We need a plate that holds an electrical contact post beside a vibrating armature. Take the lower fixing, an M5 screw, as datum. The rear fixing is an M4 screw 53.9 mm behind it and 33.6 mm above. Both pass through the plate into 8 mm spacers on its inner side.

The post sits 3.4 mm behind the datum and 56.4 mm above. A second position, for another way of working, is 11.5 mm behind and 55.3 mm above. At either one, two insulating bushes enter from opposite sides, each with a 6.2 mm spigot 1.1 mm long and a 12.5 mm flange.

The contact pushes upward with about 5 N at its peak, some 100 times a second, 11.5 mm inboard of the plate's inner face. The tool is hand-held, so weight counts. It is wiped with disinfectant. Quantity: 400 a year.

Four points have to be joined with little weight, so the plate is a Y: one arm to the rear screw, one leg to the lower screw, and a stem to a head with both post holes. A full rectangle would weigh over four times as much.

It is laser cut from 2.5 mm S235 sheet, tumbled and powder coated. At 400 a year a blanking die wouldn't pay. The thickness takes both 1.1 mm spigots with 0.3 mm to spare, so the flanges seat before the spigots meet.

The 5 N acts about 12.8 mm from the plate's middle, a moment of 64 N·mm. A web about 10 mm wide sees only some 6 MPa from it.

All holes are plain: 4.5 and 5.5 mm for the screws, and 6.5 mm for the bushes, which leaves room for the coat. Large radii join the leg to the rear arm and to the stem. The corner between the stem and the rear arm has only 0.6 mm, but even four times the 6 MPa would be just 24 MPa there, which S235 bears lastingly. The edges are rounded 0.5 mm for the hand.

The part in FreeCAD (millimetres):

```python
"""Side plate, seen from outside: x runs forward, y up, and z outward from the inner face. The datum, the M5 screw's hole, is at CLAMP_AT."""

import math

import FreeCAD as App
import Part
from FreeCAD import Vector

M4_CLEAR = 4.5
M5_CLEAR = 5.5
CLAMP_AT = (-8.9, 6.7)
EYE_AT = (-62.8, 40.3)
PLATE_T, PLATE_EDGE = 2.5, 0.5
PLATE_OUTLINE = [
    (-6.3, 70, 0.8), (-27.6, 67.2, 6), (-25.8, 58.7, 1), (-29.8, 49, 28), (-27.8, 39.4, 0.6),  # head and back of the stem
    (-36, 40.6, 36), (-49.5, 38.2, 22), (-58.6, 42.4, 4), (-61.6, 45.2, 4), (-67.8, 42.8, 4), (-66, 36.3, 4), (-52, 32.9, 35),  # rear arm
    (-14.2, 37.5, 26), (-14.2, 1.8, 4.9), (-4, 1.8, 4.9), (-4, 19.5, 28),  # front leg
    (-18.2, 36.4, 15), (-17.6, 50.6, 16), (-5.6, 60.4, 7)]  # front of the stem
POST_AT, LINER_AT, POST_HOLE = (-12.3, 63.1), (-20.4, 62), 6.5


def rounded(corners):
    """A closed outline from corners (x, y, radius)."""
    arcs = []
    for i, (x, y, radius) in enumerate(corners):
        corner = Vector(x, y, 0)
        back = (Vector(*corners[i - 1][:2], 0) - corner).normalize()
        ahead = (Vector(*corners[(i + 1) % len(corners)][:2], 0) - corner).normalize()
        half = back.getAngle(ahead) / 2
        tangent = radius / math.tan(half)
        start = corner + back * tangent
        middle = corner + (back + ahead).normalize() * (radius / math.sin(half) - radius)
        end = corner + ahead * tangent
        arcs.append((start, middle, end))
    edges = []
    for i, (start, middle, end) in enumerate(arcs):
        next_start = arcs[(i + 1) % len(arcs)][0]
        edges.append(Part.Arc(start, middle, end).toShape())
        edges.append(Part.LineSegment(end, next_start).toShape())
    return Part.Wire(edges)


plate = Part.Face(rounded(PLATE_OUTLINE)).extrude(Vector(0, 0, PLATE_T))
for (x, y), d in ((POST_AT, POST_HOLE), (LINER_AT, POST_HOLE), (EYE_AT, M4_CLEAR), (CLAMP_AT, M5_CLEAR)):
    plate = plate.cut(Part.makeCylinder(d / 2, PLATE_T, Vector(x, y, 0)))

# all edges of the two flat sides, holes included
rims = [edge for edge in plate.Edges if edge.BoundBox.ZLength < PLATE_T / 2]
plate = plate.makeFillet(PLATE_EDGE, rims)

result = plate
Part.show(result)
```
